Middle stage of a small robot's gearbox, turning on a fixed upright pin. Heights are from the boss that it rests on.

- Pin: steel, Ø2. The boss below is Ø4; another faces it at 7.0 mm.
- Driven by a nylon pinion: 12 teeth, module 0.5, 20°, profile shift +0.3, axis 11 mm away, teeth from −1.8 to 3.6 mm. The reduction is 12:32.
- Drives a nylon wheel: 36 teeth, module 0.5, shift −0.3, axis 12 mm away, from 3.6 to 6.6 mm. The reduction is 12:36.
- Nothing may reach below the resting face, where another gear turns.
- 875 rpm; 16 mN·m at rated load and 72 if the motor stalls.
- Greased once for life.
- Quantity: 100,000 a year.

Both mating gears are nylon, so I take acetal: unlike plastics wear each other less. Wheel and pinion are one moulding, with both sets of teeth in the same mould half so that they run true to each other.

The wheel has 32 teeth over 3 mm, shifted by −0.3 to match its driver. The pinion has 12 teeth, shifted by +0.3. That just avoids undercut, which needs (17 − 12)/17 = 0.29, and keeps the tooth roots thick. At stall they carry 72 / 3 = 24 N.

The gear is 6.6 mm tall in a 7.0 mm space, so it can't bind. The wheel ends 3 mm up, clear of the driven wheel that overlaps it. The bore is 2.15 mm, with a lead-in at both ends.

Rings 0.7 mm deep are cored out of both faces to even the wall. The lower one starts outside the resting face, and the gate sits in it, so its scar touches nothing.

The model, in CadQuery:

```python
"""Idler gear."""

import math
import cadquery as cq

MODULE = 0.5
PRESSURE_ANGLE, SHIFT, BACKLASH = 20, 0.3, 0.05  # pinions are shifted out, wheels in; backlash comes off each tooth
PINION_TEETH = 12
IDLER_TEETH = 32
IDLER_Z = 39.6
OUTPUT_Z = 43
GEAR_W = 3
IDLER_DISH = (2.6, 5.9)
DISH_DEPTH = 0.7
PIN_D = 2
GEAR_PLAY = 0.15
END_PLAY = 0.2
TOP_BUSH_Z = OUTPUT_Z + GEAR_W + END_PLAY


def polar(r, angle):
    return r * math.cos(math.radians(angle)), r * math.sin(math.radians(angle))


def turned(points):
    """A profile of (radius, height) points, revolved about z."""
    return cq.Workplane("XZ").polyline(points).close().revolve(360, (0, 0), (0, 1))


def seat(d, z0, z1):
    """A bore with a lead-in at both ends."""
    r = d / 2
    return turned([(0, z0), (r + 0.2, z0), (r, z0 + 0.3), (r, z1 - 0.3), (r + 0.2, z1), (0, z1)])


def half_tooth(module, teeth, shift, r, backlash=BACKLASH):
    """Half the angle that an involute tooth takes at radius r, in radians."""
    pitch_r, angle = module * teeth / 2, math.radians(PRESSURE_ANGLE)
    there = math.acos(min(pitch_r * math.cos(angle) / r, 1))
    thickness = module * (math.pi / 2 + 2 * shift * math.tan(angle)) - backlash
    return thickness / (2 * pitch_r) + math.tan(angle) - angle - math.tan(there) + there


def spur(module, teeth, shift, z0, z1, turn=0):
    """Involute teeth from z0 to z1; the first lies on +x, turned on by so many pitches."""
    pitch_r = module * teeth / 2
    root, tip = pitch_r - module * (1.25 - shift), pitch_r + module * (1 + shift)
    foot = max(root, pitch_r * math.cos(math.radians(PRESSURE_ANGLE)))
    middle = (foot + tip) / 2

    def point(k, side, r):
        return polar(r, (k + turn) * 360 / teeth + side * math.degrees(half_tooth(module, teeth, shift, r)))

    outline = cq.Workplane("XY", origin=(0, 0, z0)).moveTo(*point(0, -1, root))
    for k in range(teeth):
        if k > 0:
            outline = outline.lineTo(*point(k, -1, root))
        if foot > root:
            outline = outline.lineTo(*point(k, -1, foot))
        outline = (
            outline.threePointArc(point(k, -1, middle), point(k, -1, tip))
            .lineTo(*point(k, 1, tip))
            .threePointArc(point(k, 1, middle), point(k, 1, foot))
        )
        if foot > root:
            outline = outline.lineTo(*point(k, 1, root))
    return outline.close().extrude(z1 - z0)


def dish(inner, outer, face, way):
    """A ring cored out of a wheel's face."""
    return turned([(inner, face), (outer, face), (outer - 0.3, face + DISH_DEPTH * way), (inner + 0.3, face + DISH_DEPTH * way)])


top = TOP_BUSH_Z - IDLER_Z
result = (
    spur(MODULE, IDLER_TEETH, -SHIFT, 0, GEAR_W)
    .cut(dish(*IDLER_DISH, 0, 1))
    .cut(dish(3.9, 5.9, GEAR_W, -1))
    .union(spur(MODULE, PINION_TEETH, SHIFT, GEAR_W, top, 0.5))
    .cut(seat(PIN_D + GEAR_PLAY, 0, top))
)
```
